Design the propeller for a solar toy in which two small motors pull a beam round a post. Both motors use the same propeller. Distances are from the motor's front face, along its axis.

- Motor shaft: 1.0 mm in diameter, plain, ending at 6.5 mm. A bearing boss, 3 mm across, stands out 0.6 mm and must not be touched; the shaft has 0.1 mm of end play each way.
- Torque: 0.10 mN m running, 0.14 mN m at standstill.
- At 3,000 rpm it should pull at least 8 mN, away from the motor, turning clockwise as seen from the front.
- A solar panel begins 44.5 mm from the axis.
- Fitted with a hand press, without glue.
- Fingers may touch it while it turns.
- The mould opens straight, without side cores.
- 100,000 a year, for use at up to 50 °C.

Torque limits the diameter. Two blades of 73 mm should take about 0.075 mN m at 3,000 rpm and pull 11 mN, both to be tested. At 80 mm the torque would rise to 0.12, more than the 0.10 the motor gives running.

The blade angle falls from 44 degrees at the root to 9 at the tip, and the chord is widest, about 11.4 mm, two thirds of the way out. Polypropylene bends when a finger meets it. The edges are 0.5 mm thick and the tip corners rounded by 1 mm.

A plain tight bore this small would vary too much in grip. Mine is 1.15 mm, always clear of the shaft, with three crush ribs that narrow it to 0.9 mm. An estimated 27 N presses it on; at 0.5 mm radius that grips with 13 mN m, far above the motor's 0.14. The shaft bottoms on a step, which leaves 0.5 mm to the motor's boss.

It is injection moulded. The parting face twists with the blades along their edges, so the mould opens straight.

The part in CadQuery (millimetres):

```python
"""Propeller."""

import math
import cadquery as cq

LEAD_IN = 0.3
AXLE_OUT = 6.5
PROP_D = 73
PROP_Z = 4.8  # its plane, ahead of the motor's front face
PROP_HUB_D, PROP_HUB_L, PROP_NOSE = 5, 5, 0.9
PROP_NECK_D, PROP_NECK_L = 3.5, 1.2
PROP_BORE = 1.15  # always clear of the 1 mm motor shaft
PROP_GRIP_D, PROP_RIB_W = 0.9, 0.2  # three crush ribs along the bore, 0.1 tight: about 27 N to press on, and 13 mN m of grip
BLADE_CORNER = 1
PROP_VENT_D = 0.6  # the shaft bottoms on the step to this hole
BLADE_LAND, BLADE_BACK = 0.5, 0.35  # thickness at the edges, and behind the chord's middle
BLADE = [  # radius, chord, blade angle, thickness along the axis
    (1.8, 3.6, 44, 1.4),
    (6, 5.2, 41, 1.4),
    (10.5, 7.4, 32, 1.3),
    (15, 10, 24, 1.2),
    (19.5, 11.3, 19, 1.1),
    (24, 11.4, 15, 1.1),
    (28, 10.7, 12, 1),
    (32, 9.3, 10, 1),
    (PROP_D / 2, 7, 9, 0.9),
]


def blade_edges(chord, angle):
    """Leading and trailing edge of a blade section, as (y, z)."""
    y, z = chord / 2 * math.cos(math.radians(angle)), chord / 2 * math.sin(math.radians(angle))
    return (-y, z), (y, -z)


sections = []
for radius, chord, angle, thickness in BLADE:
    (y0, z0), (y1, z1) = blade_edges(chord, angle)
    land = BLADE_LAND / 2
    section = (  # arched in front, nearly flat behind
        cq.Workplane("YZ")
        .workplane(offset=radius)
        .moveTo(y0, z0 + land)
        .threePointArc((0, thickness - BLADE_BACK), (y1, z1 + land))
        .lineTo(y1, z1 - land)
        .threePointArc((0, -BLADE_BACK), (y0, z0 - land))
        .close()
    )
    sections.append(section.val())
blade = (
    cq.Workplane(obj=cq.Solid.makeLoft(sections))
    .faces(">X")
    .edges(cq.selectors.LengthNthSelector(0))
    .fillet(BLADE_CORNER)
)

bore_profile = (
    cq.Sketch()
    .circle(PROP_BORE / 2)
    .parray(PROP_BORE / 2, 0, 360, 3)
    .rect(PROP_BORE, PROP_RIB_W, mode="s")
    .reset()
    .circle(PROP_GRIP_D / 2)
    .clean()
)
bore = (
    cq.Workplane("XY")
    .workplane(offset=AXLE_OUT - PROP_Z)
    .placeSketch(bore_profile)
    .extrude(-AXLE_OUT)
)
vent = cq.Workplane("XY").cylinder(PROP_HUB_L, PROP_VENT_D / 2)
# the lead-in runs on over the ribs' ends
lead_in = cq.Workplane(
    obj=cq.Solid.makeCone(
        PROP_BORE / 2 + LEAD_IN,
        0,
        PROP_BORE / 2 + LEAD_IN,
        pnt=cq.Vector(0, 0, -PROP_HUB_L / 2 - PROP_NECK_L),
    )
)

propeller = (
    cq.Workplane("XY")
    .cylinder(PROP_HUB_L, PROP_HUB_D / 2)
    .faces(">Z")
    .edges()
    .fillet(PROP_NOSE)
    .faces("<Z")
    .workplane()
    .circle(PROP_NECK_D / 2)
    .extrude(PROP_NECK_L)
    .cut(bore)
    .cut(vent)
    .cut(lead_in)
    .union(blade)
    .union(blade.rotate((0, 0, 0), (0, 0, 1), 180))
)

result = propeller
```
